Close the rod end of a double-acting cylinder, guide its rod, and keep oil in and grit out.

Distances are from the barrel's open end.
- Barrel: bore 80 mm H8, outside 95 mm, threaded M85 × 2 for the first 17 mm. Over the next 3 mm a cone leads from 82 mm down to the bore.
- A 10 mm oil port enters the bore 36 mm in. It must stay open at full stroke.
- The piston's face can come to 36 mm in.
- Rod: 45 mm, chromed. With the rod in, its eye stops 17 mm outside the barrel, and the eye's weld takes 5 mm of that.

Pressure is 220 bar, so the oil pushes outward with 75.6 kN. At full stroke the piston can press on the gland instead, with 110.6 kN. Seals must be changeable in a workshop. Rain, sand and dust settle on the rod. 150 a year.

Everything that must run true to the rod is turned in one chucking from C45: thread, land, bore and grooves.

From the oil side, the bore holds a 15 mm guide band, a rod seal in a 55 mm groove and a wiper. Outside, a 79.9 mm land carries an O-ring with room for a back-up ring behind it, away from the oil. Both lie in the honed bore, past the thread.

The first 5 mm are reduced to 68 mm, which leaves a 6 mm passage to the port with the piston hard up. About 10 mm of full M85 × 2 thread holds the piston's 110.6 kN, at some 85 N/mm² in shear.

The flange is 10 mm thick and the barrel's 95 mm across. It and the wiper's lip just stay clear of the eye's weld. That leaves no height for a hexagon, so two 6 mm holes in the face take a pin spanner. The finish is blackened.

The part in FreeCAD (millimetres):

```python
"""Gland. z = 0 is its oil end, and z points out of the barrel, whose open end is at z = 36."""

import FreeCAD as App
import Part
from FreeCAD import Vector

PLAY = 0.1  # comes off the land's diameter
LEAD_IN = 1
BORE, BARREL_D, ROD_D = 80, 95, 45
GLAND_L, GLAND_NOSE_D, GLAND_NOSE_L, GLAND_LAND, GLAND_FLANGE = 46, 68, 5, 12, 10
GLAND_THREAD = 85
GLAND_GAP = 0.5
RELIEF_W = 4.15
SPANNER_D, SPANNER_DEEP, SPANNER_POINT, SPANNER_PCD = 6, 6, 1.8, 72
CORD_GROOVE = 2.4
CORD_W = 4.15
BACK_UP_W = 1.4  # the back-up ring lies behind the gland's O-ring, on the side away from the oil
BAND_T, SEAL_T = 1.5, 5  # wear rings and seals, radially
ROD_BAND, ROD_SEAL, WIPER, GLAND_CORD_AT = (3, 15), (22, 9), (39, 5), 8
WIPER_T = 4
WIPER_MOUTH = 50.5
GLAND_THREAD_AT = GLAND_NOSE_L + GLAND_LAND + 2


def half_section(points):
    """A turned piece's half section through (diameter, z)."""
    corners = [Vector(d / 2, 0, z) for d, z in points]
    return Part.Face(Part.makePolygon(corners + corners[:1]))


def groove(d, floor, start, width):
    return [(d, start), (floor, start), (floor, start + width), (d, start + width)]


GLAND_D, GLAND_BORE, GLAND_NECK = BORE - PLAY, ROD_D + GLAND_GAP, GLAND_L - GLAND_FLANGE

gland = half_section([
    (GLAND_BORE, 0), (GLAND_NOSE_D, 0), (GLAND_NOSE_D, GLAND_NOSE_L), (GLAND_D - 2 * LEAD_IN, GLAND_NOSE_L), (GLAND_D, GLAND_NOSE_L + LEAD_IN),
    *groove(GLAND_D, BORE - 2 * CORD_GROOVE, GLAND_CORD_AT, CORD_W + BACK_UP_W), (GLAND_D, GLAND_THREAD_AT + 0.5), (GLAND_THREAD, GLAND_THREAD_AT + 3),
    *groove(GLAND_THREAD, GLAND_THREAD - 3, GLAND_NECK - RELIEF_W, RELIEF_W)[:3], (BARREL_D, GLAND_NECK),
    (BARREL_D, GLAND_L - LEAD_IN), (BARREL_D - 2 * LEAD_IN, GLAND_L), (WIPER_MOUTH, GLAND_L), (WIPER_MOUTH, sum(WIPER)),
    *groove(GLAND_BORE, ROD_D + 2 * WIPER_T, *WIPER)[2::-1], *groove(GLAND_BORE, ROD_D + 2 * SEAL_T, *ROD_SEAL)[::-1],
    *groove(GLAND_BORE, ROD_D + 2 * BAND_T, *ROD_BAND)[::-1]]).revolve(Vector(0, 0, 0), Vector(0, 0, 1), 360)

for y in (SPANNER_PCD / 2, -SPANNER_PCD / 2):  # for a face pin spanner
    floor = GLAND_L - SPANNER_DEEP
    hole = Part.makeCylinder(SPANNER_D / 2, SPANNER_DEEP, Vector(0, y, floor))
    point = Part.makeCone(0, SPANNER_D / 2, SPANNER_POINT, Vector(0, y, floor - SPANNER_POINT))
    gland = gland.cut(hole.fuse(point))

result = gland
Part.show(result)
```
